A kettle's whistle cap swings on a 3 mm pin, which this piece holds above the spout. The pin lies across the spout, 27.5 mm above the axis of its 31 mm tube and 4 mm behind its end face; a seat ring covers the first 2.5 mm of the tube. Between the supports sits a cam 5 mm wide that must not turn: it leans back with up to 65 N·mm, on a face about 5 mm behind the pin. Around them swings a lever, 10.8 mm wide inside, through 90°. When open, its inner rib comes down to 3.6 mm below the pin at 5.9 mm behind it, and its back wall lies 7.3 mm behind the pin. The piece is welded to the spout and enamelled with it, 0.18 mm a face. We need 30,000 a year.

Two supports and a back face make a U, folded from 1.2 mm DC04EK in a progressive die. The steel is suited to welding and firing with the spout.

The U is 10 mm wide, so with enamel it clears the lever by about 0.2 mm a side. Its web is the cam's back rest, with its outer face 6.5 mm behind the pin. The web stops 4.8 mm below the pin, under the lever's rib.

The ears are rounded to 3.6 mm about the pin. Their holes are 3.6 mm, which enamel closes to about 3.24 mm, a running fit on the pin. The holes lie 2.3 mm from the bends, so folding doesn't pull them oval.

The foot is cut to the spout's curve. The ears touch with their inner edges and stand up to 0.36 mm clear outside, where the weld goes.

The part in FreeCAD (millimetres):

```python
"""Hinge bracket. A U that stands on the spout, its web toward the body.

Measured from the pin's axis: x up from the spout, y along the pin, z out toward the spout's end face.
"""

from math import cos, radians, sin, sqrt

import FreeCAD as App
import Part
from FreeCAD import Vector

spout_r = 15.5
pin_x = 27.5
bracket_t, bracket_w, bracket_front, bracket_back, web_top = 1.2, 10, 1, 6.5, 4.8
ear_r, ear_hole_d = 3.6, 3.6  # the hole leaves room for the enamel
bracket_foot = pin_x - sqrt(spout_r**2 - (bracket_w / 2 - bracket_t) ** 2)


def block(width, bottom, radius):
    """A long block, its two back edges (at the least z) rounded."""
    box = Part.makeBox(2 * pin_x, width, 2 * ear_r - bottom, Vector(-pin_x, -width / 2, bottom))
    back_edges = [
        e for e in box.Edges
        if e.BoundBox.ZMax < bottom + 0.01 and e.BoundBox.XLength > pin_x
    ]
    return box.makeFillet(radius, back_edges)


def bracket_ear():
    """From the side: an ear round the pin, and the web behind it, which ends below the lever's rib."""
    fold = 2 * bracket_t - bracket_back
    head_end = radians(105)
    points = [
        Vector(x, -bracket_w, z)
        for x, z in [
            (ear_r * cos(head_end), ear_r * sin(head_end)),
            (-bracket_foot + 2 * bracket_t, bracket_front),
            (-bracket_foot, bracket_front),
            (-bracket_foot, -bracket_back),
            (-web_top, -bracket_back),
            (-web_top, fold),
            (0, -ear_r),
        ]
    ]
    head = Part.Arc(points[-1], Vector(ear_r, -bracket_w, 0), points[0]).toShape()
    outline = Part.Wire(Part.makePolygon(points).Edges + [head])
    ear = Part.Face(outline).extrude(Vector(0, 2 * bracket_w, 0))
    hole = Part.makeCylinder(
        ear_hole_d / 2, 4 * bracket_w, Vector(0, -2 * bracket_w, 0), Vector(0, 1, 0)
    )
    return ear.cut(hole)


bracket = block(bracket_w, -bracket_back, 2 * bracket_t).cut(
    block(bracket_w - 2 * bracket_t, bracket_t - bracket_back, bracket_t)
)
spout = Part.makeCylinder(spout_r, pin_x, Vector(-pin_x, 0, -pin_x / 2))
# turn the cylinder's seam away from the bracket
spout = spout.rotated(Vector(-pin_x, 0, 0), Vector(0, 0, 1), 180)

result = bracket.common(bracket_ear()).cut(spout)
Part.show(result)
```
